A toothed shaft, 16.8 mm over its tips, drives a 16 mm belt just outside a mounting plate. We need one part that keeps the belt from wandering toward the plate and also sets the distance between teeth and bearing.

Take the bearing's outer face as zero. The bearing is a 6900; its inner ring is 13.8 mm across at the face, and its outer ring begins at 14.2 mm. The plate runs from 0 to 6 mm and has a slot 16 mm wide, in which the shaft can stand anywhere along 2 mm of travel. The teeth begin at 7.5 mm and the belt at 8 mm. The belt's back stands 0.8 mm above the tips. Screw washers on the plate come within 13.5 mm of the axis.

The shaft is 10 mm thick, and an end screw clamps the whole stack. The part turns with it. 4,500 a year.

The part is a spacer with a thin rim, turned from 6061 bar in one piece. It is 7.5 mm long, which places the teeth.

Its hub is 12.6 mm across. It therefore presses only on the bearing's inner ring, and it has 1.7 mm of room to either side in the plate's slot.

The rim is 1 mm thick and begins 0.5 mm outside the plate, so it turns freely. At 20.5 mm across it stands 1.9 mm above the tooth tips, about 1 mm higher than the belt's back, and it stays 3 mm inside the screw washers.

The bore is 10.1 mm, an easy slide on the shaft. It needs no tighter fit, because the end screw clamps the part between the teeth and the inner ring.

The part in FreeCAD (millimetres):

```python
"""Belt flange. The bearing's outer face, zero in the brief, lies at height 31 here; heights count outward."""

import FreeCAD as App
import Part
from FreeCAD import Vector

BEARINGS = {684: (4, 9, 4), 695: (5, 13, 4), 688: (8, 16, 5), 6900: (10, 22, 6), 6801: (12, 21, 5), 6803: (17, 26, 5), 6005: (25, 47, 12)}
LEAD = 0.3
PLATE_IN = 31
SECOND_H = 38.5
GUIDE_D = 20.5


def spin(points):
    """Revolves a half section of (diameter, height) points about z."""
    corners = [Vector(d / 2, 0, z) for d, z in points]
    face = Part.Face(Part.makePolygon(corners + corners[:1]))
    return face.revolve(Vector(0, 0, 0), Vector(0, 0, 1), 360)


def make_belt_flange():
    lead = 0.2
    bore = BEARINGS[6900][0] + 0.1
    return spin([
        (bore, PLATE_IN),
        (12.6 - 2 * lead, PLATE_IN),
        (12.6, PLATE_IN + lead),
        (12.6, SECOND_H - 1),
        (GUIDE_D - 2 * lead, SECOND_H - 1),
        (GUIDE_D, SECOND_H - 1 + lead),
        (GUIDE_D, SECOND_H - lead),
        (GUIDE_D - 2 * lead, SECOND_H),
        (bore + 2 * LEAD, SECOND_H),
        (bore, SECOND_H - LEAD),
    ])


result = make_belt_flange()
Part.show(result)
```
